The battery of a mobile robot has to slide out to the rear for exchange, together with what it sits on. Design that seat. Origin: below the battery's centre, on the underside of the seat, with y along the battery's length.

- Battery: 90 mm wide, 150 mm long, 70 mm high, 2 kg, with edges rounded to 4 mm.
- It rests on a flat 4 mm plate with M4 threads at x = ±60, y = ±15.
- A hold-down 50 mm wide crosses the battery and stands on the seat at both sides, out to x = ±68. It shares the four screws.
- Frame posts leave a passage 141.8 mm wide along y.
- The battery must not creep along y when the robot brakes at 2 m/s².
- Five a year; no sharp edge against the battery's sleeve.

Braking pushes the battery with only 2 kg × 2 m/s² = 4 N, so 1.5 mm sheet is ample. 5052 is laser-cut and folded, with no tool to pay for.

The floor is as wide as the battery, 90 mm. In the middle it widens to 136 mm over a length of 50 mm, which puts it under the feet of the hold-down and gives room for the four 4.5 mm holes. At 136 mm it still slides between the posts with 2.9 mm each side.

The hold-down keeps the battery down and sideways. Along y its grip is backed by two lips, folded up 15 mm high across the full width. They stand 155 mm apart, 2.5 mm from each end of the battery. The bends have a 1.5 mm inside radius and start 1 mm beyond the battery, so its rounded lower edge doesn't ride up on them.

The lips' upper edges can rub the battery's sleeve. Left square, as the laser cuts them, they would be sharp against it, which the brief doesn't allow, so both edges of each lip are rounded to 0.5 mm. On 1.5 mm sheet that leaves a flat of 0.5 mm between them, and for five trays a year a file does it before folding.

The part in CadQuery (millimetres):

```python
"""Battery tray. The origin lies below the battery's centre, on the underside of the floor; z is up."""

import math

import cadquery as cq

CLEAR = {3: 3.4, 4: 4.5, 5: 5.5, 6: 6.6, 8: 9}  # ISO 273, medium
BATTERY_W = 90
BATTERY_L = 150
STRAP_T, STRAP_BEND, STRAP_W, STRAP_SPAN, STRAP_PLAY, BATTERY_LIP_H = 1.5, 1.5, 50, 136, 1, 15
BATTERY_LIP_EDGE = 0.5
STRAP_SCREWS = [(i * 60, j * 15) for i in (-1, 1) for j in (-1, 1)]


def sheet_bend(length, thickness, radius, rise):
    """A square bend along y that starts at the origin toward +x, with its leg up to z = rise."""
    outer = radius + thickness
    s = math.sqrt(0.5)
    return (
        cq.Workplane("XZ")
        .moveTo(0, 0)
        .threePointArc((outer * s, outer - outer * s), (outer, outer))
        .lineTo(outer, rise)
        .lineTo(radius, rise)
        .lineTo(radius, outer)
        .threePointArc((radius * s, outer - radius * s), (0, thickness))
        .close()
        .extrude(length / 2, both=True)
    )


def battery_tray_floor():
    strap = (
        cq.Workplane("XY")
        .box(STRAP_SPAN, STRAP_W, STRAP_T, centered=(True, True, False))
        .edges("|Z")
        .fillet(4)
    )
    screws = cq.Workplane("XY").pushPoints(STRAP_SCREWS).circle(CLEAR[4] / 2).extrude(STRAP_T)
    return (
        cq.Workplane("XY")
        .box(BATTERY_W, BATTERY_L + 2 * STRAP_PLAY, STRAP_T, centered=(True, True, False))
        .union(strap)
        .cut(screws)
    )


floor, lip = battery_tray_floor(), sheet_bend(BATTERY_W, STRAP_T, STRAP_BEND, BATTERY_LIP_H)
lip = lip.translate((BATTERY_L / 2 + STRAP_PLAY, 0, 0))
tray = floor
for angle in (90, -90):
    tray = tray.union(lip.rotate((0, 0, 0), (0, 0, 1), angle))
tray = tray.edges("|X").edges(">Z").fillet(BATTERY_LIP_EDGE)  # the battery's sleeve can rub here

result = tray
```
